Service people need to get at the drives in a floor-standing cabinet, in a foundry with dust and vibration. Design the door for its front.

Heights are from the cabinet's floor; sideways positions from its middle.

- The cabinet is 570 wide. Its front edges are returns 24 wide, and the front opening is 1,005 high.
- The near return has M4 nuts at −270, at heights of 60, 500 and 940.
- Two bought hinges stand on the outside at the far edge. Each has two M4 screws 30 apart, at +245, centred at 150 and 820.
- The lid's lip hangs over the top 30 of the door, and an M4 screw through it at 0, height 990, must hold there.
- The door needs its own earth connection, M4.
- 20 a year.

A flat sheet is enough here, because the returns support it along both long edges. I cut it from 2 mm DC01, 564 × 1,005, which leaves 3 mm at each side and laps 21 over each return. It weighs 8.9 kg. Hung on hinges 670 apart, it pulls on the upper one with only about 37 N.

Screws come from outside in five places: four at the hinges and one through the lid's lip. An M4 thread in 2 mm sheet would have fewer than three turns, so those places get 5.4 holes for self-clinching nuts. The near edge is the opposite case, with nuts already in the return, so the door has plain 4.5 holes there.

A 4 mm hole at −200, height 120, takes a pressed-in earth stud. There are no bends, and the edges are broken by 0.3 for the hands that swing it open.

A bare sheet on the returns wouldn't keep the dust out. The cabinet's floor ends 2 mm behind the door, which would leave an open slot 522 long at the foot. So a strip of soft closed-cell foam, 10 wide and 4 thick, is glued to the door's back across the foot and up both sides. The floor's edge presses into the strip, which has 2 to give. If its push bows the sheet out a little there, the foam follows and still fills the gap. At the sides it measures 524 over all, so that the returns' inner edges squeeze it by 1 each and the door still shuts against them. It passes the hinges' nuts with 3 to spare.

The part in OpenSCAD (millimetres):

```openscad
// Front panel.

$fn = 96;

CLEAR_4 = 4.5;
SHEET_BREAK = 0.3;  // ground on the cut edges that a hand meets, of thin or bent sheet
CLINCH_HOLE = 5.4;  // for self-clinching nuts and studs M4
STUD_HOLE = 4;
CABINET_W = 570;
CABINET_T = 2;
FRONT_H = 1005;
LID_SCREW_Z = FRONT_H - 15;
PANEL_EARTH = [-200, 120];
FRONT_SCREWS = grid([15 - CABINET_W / 2], [60, 500, 940]);  // the front panel is a door, hung at its far edge
DOOR_HINGE_Z = [150, 820];
DOOR_HINGE_SET = 40;
HINGE_SCREWS = [-15, 15];
DOOR_HOLES = [for (z = DOOR_HINGE_Z, k = HINGE_SCREWS) z + k];

PANEL_W = CABINET_W - 6;
CORNER_R = 4;
eps = 0.01;

function grid(xs, ys) = [for (x = xs, y = ys) [x, y]];

module holes(places, d) {
    for (p = places)
        translate([p[0], p[1], -eps])
            cylinder(d = d, h = CABINET_T + 2 * eps);
}

// Rounded plate with chamfers along the outline of both faces
module plate() {
    hull()
        for (x = [CORNER_R - PANEL_W / 2, PANEL_W / 2 - CORNER_R], y = [CORNER_R, FRONT_H - CORNER_R])
            translate([x, y, 0]) {
                cylinder(r = CORNER_R - SHEET_BREAK, h = CABINET_T);
                translate([0, 0, SHEET_BREAK])
                    cylinder(r = CORNER_R, h = CABINET_T - 2 * SHEET_BREAK);
            }
}

difference() {
    plate();
    holes(FRONT_SCREWS, CLEAR_4);
    holes([[0, LID_SCREW_Z]], CLINCH_HOLE);
    holes(grid([CABINET_W / 2 - DOOR_HINGE_SET], DOOR_HOLES), CLINCH_HOLE);
    holes([PANEL_EARTH], STUD_HOLE);
}

// A soft foam strip, 10 wide and 4 thick, is glued to the back (z = 0): along the foot and up both sides, 524 over all
```
